A 490 g battery, 135 × 46 × 39 mm, lies on this part between two 2 mm bulkheads whose facing sides are at x = -149 and 29 mm (x aft, y from the centreline). The bulkheads have slots for tenons 14 mm wide and 2 mm thick, centred at y = ±28; the battery runs from x = -145 to -10 under two 20 mm straps at x = -104 and -48, a sensor of 18 × 14 mm sits at (-59, 36), and a payload frame 33.5 mm square is bonded below at x = -14. Hoses rise beyond y = 48, a 4 g landing makes the battery press with 19 N, and one goes into each of 150 aircraft a year.

This is a flat shelf with slots, so 2 mm plywood cut by laser suits it, varnished against damp. The body is 178 × 92 mm and fits between the bulkheads. Its tenons make it 182 mm long and end flush with their far faces.

Four strap slots of 24 × 4 mm start at y = ±23, right at the battery's sides, so the straps also hold it sideways. Windows take out weight: one of 28 × 30 mm in the middle, and four of 56 × 9 mm along the edges. The gap between the edge windows leaves solid wood for the sensor, and the area above the payload frame stays whole for glue.

The weakest section is near x = -80, where 44 mm of width remains. With the battery's 19 N spread over its own length, 0.50 N m on 29 mm³ gives 17 MPa. Thin three-ply birch carries that only along the grain of its outer plies, where it stands some 60 MPa; across it, about 10 MPa breaks it. So every tray is cut with that grain along x, from bulkhead to bulkhead.

CAD program (build123d, mm):

```python
"""Battery tray."""

from build123d import *

def rounded_outline(corners):
    """A flat face from corners (x, y) or (x, y, radius)."""
    with BuildSketch() as outline:
        Polygon(*[c[:2] for c in corners], align=None)
        for x, y, radius in (c for c in corners if len(c) > 2):
            fillet(outline.vertices().sort_by_distance((x, y, 0))[0], radius)
    face = outline.face()
    return face if face.normal_at().Z > 0 else -face


def rounded_box(x, y, long, wide, radius):
    return rounded_outline([(x + a * long / 2, y + b * wide / 2, radius) for a, b in ((-1, -1), (1, -1), (1, 1), (-1, 1))])


PLY = 2
TENON = 14
FRONT_BULKHEAD_X = -150
MAIN_BULKHEAD_X = 30
BATTERY_TRAY_HALF = 46
BATTERY_TENON_Y = 28
BATTERY = (135, 46, 39)
STRAP_XS = (-104, -48)
STRAP_WIDE = 20
STRAP_SLOT = 4


def plate(outline, *holes, thick=PLY):
    with BuildPart() as part:
        with BuildSketch():
            add(outline)
            add(list(holes), mode=Mode.SUBTRACT)
        extrude(amount=thick)
    return part.part


def tray(x0, x1, half, tenon_y, *holes):
    with BuildSketch() as outline:
        with Locations(((x0 + x1) / 2, 0)):
            Rectangle(x1 - x0 - PLY, 2 * half)
            with Locations((0, tenon_y), (0, -tenon_y)):
                Rectangle(x1 - x0 + PLY, TENON)
    return plate(outline.face(), *holes)


slots = [rounded_box(x, s * (BATTERY[1] + STRAP_SLOT) / 2, STRAP_WIDE + 4, STRAP_SLOT, 1) for x in STRAP_XS for s in (1, -1)]
windows = [rounded_box(sum(STRAP_XS) / 2, 0, 28, 30, 8), *(rounded_box(x, s * 36, 56, 9, 4) for x in (-104, -14) for s in (1, -1))]

result = tray(FRONT_BULKHEAD_X, MAIN_BULKHEAD_X, BATTERY_TRAY_HALF, BATTERY_TENON_Y, *slots, *windows)
```
